When the tail of our forklift grounds on a ramp or sill, something replaceable should touch first. Design the piece for the right side, 120 a year.

It hangs under a 25 mm floor plate whose underside is 120 mm above the ground. Measure from that underside and from the plate's outer edge beside the rear thread. Two M12 threads in the plate lie 50 mm inboard of the edge and 240 mm apart fore and aft.

The piece must reach at least 40 mm below the plate and leave at least 50 mm of ground clearance. Nothing may stand outboard of the edge, where a safety scanner looks along the truck's flank, nor more than 80 mm behind the rear thread.

It may take 13 kN upward and 4 kN sideways while it scrapes along. The truck mostly grounds while driving forward. Wet floors, some glass.

I make it from a rolled angle 80 x 80 x 10 in S355, sawn, drilled and powder coated. It is cheap to replace, and two bolts hold it.

The upper leg is 80 mm wide and lies flat under the plate. The other leg hangs down flush with the plate's edge, so the scanner's view stays free. It is cut to end 60 mm below the plate and leaves 60 mm to the ground. The bolt heads sit well above that edge.

A sill touches one spot of the edge, and both loads meet there. A folded strip of 8 mm S235 doesn't bear them. The fold's outer radius of 20 mm keeps the hanging leg off the plate, so the upward 13 kN bends the strip on a lever of 16 mm: 208 N m. The sideways 4 kN adds 224 N m on a lever of 56 mm. Spread at 45°, these 432 N m fall on about 130 mm of the strip, 8 mm thick: about 310 MPa, and S235 yields at 235. The leg can then bend out past the plate's edge.

The rolled angle's square heel takes the upward load straight into the plate, with only 13 MPa of pressure in the leg. The sideways load acts 50 mm below the upper leg and bends about 100 mm of it, 10 mm thick: 120 MPa. Together that is 133 MPa, or 266 MPa at the rear end, where only half as much metal shares the loads; S355 yields at 355.

The front end is cut away at about 17° over the last 122 mm, so the skid rides up over a sill instead of catching it. That leaves 297 mm of straight edge to rub. The slope is sawn before coating, and at its tip the leg is 22 mm high. The skid's rear end lies 55 mm behind the rear bolt. Inside the angle the radius is 10 mm, as rolled, and the bolt heads stay clear of it.

CAD program (CadQuery, mm):

```python
"""Right skid, where it sits on the truck: x runs forward, y to the left and z up from the ground.

The plate's underside is at z = 120, its outer edge at y = -490 and the rear thread at x = -1640.
"""

import cadquery as cq

CLEAR = {3: 3.4, 4: 4.5, 5: 5.5, 6: 6.6, 8: 9, 10: 11, 12: 13.5, 16: 17.5, 20: 22, 24: 26}
SKIN_BREAK = 0.2  # chamfers on the cut edges that a hand meets, on bent sheets and sawn ends
FLOOR_Z = 120
SKID_T, SKID_W, SKID_Y, SKID_X, SKID_Z, SKID_BOLTS = 10, 80, 490, (-1695, -1276), 60, [(-1640, 440), (-1400, 440)]  # a rolled angle 80 x 80 x 10 in S355, inboard of the rear scanners, which look along the flanks

length = SKID_X[1] - SKID_X[0]
mid_x = (SKID_X[0] + SKID_X[1]) / 2
outer, heel, toe = -SKID_Y, -SKID_Y + SKID_T, -SKID_Y + SKID_W

# the square heel bears on the plate; the hanging leg is cut short
part = (
    cq.Workplane("YZ", origin=(SKID_X[0], 0, 0))
    .polyline([
        (outer, FLOOR_Z),
        (outer, SKID_Z),
        (heel, SKID_Z),
        (heel, FLOOR_Z - SKID_T),
        (toe, FLOOR_Z - SKID_T),
        (toe, FLOOR_Z),
    ])
    .close()
    .extrude(length)
    .edges(cq.selectors.NearestToPointSelector((mid_x, toe, FLOOR_Z - SKID_T)))
    .fillet(SKID_T / 2)
    .edges(cq.selectors.NearestToPointSelector((mid_x, heel, FLOOR_Z - SKID_T)))
    .fillet(SKID_T)
)

# the leg rises towards the front
ramp = (
    cq.Workplane("XZ")
    .polyline([
        (SKID_X[1] + 1, FLOOR_Z - 22),
        (SKID_X[1] - 125, SKID_Z - 1),
        (SKID_X[1] + 1, SKID_Z - 1),
    ])
    .close()
    .extrude(700, both=True)
)
part = part.cut(ramp)

# the rims of the sides, without the edges across the thickness and those along the whole angle
part = (
    part.edges()
    .filter(lambda e: round(e.Length(), 3) not in (SKID_T, length))
    .chamfer(SKIN_BREAK)
)

bolt_holes = (
    cq.Workplane("XY", origin=(0, 0, FLOOR_Z - SKID_T))
    .pushPoints([(x, -y) for x, y in SKID_BOLTS])
    .circle(CLEAR[12] / 2)
    .extrude(SKID_T)
)

result = part.cut(bolt_holes)
```
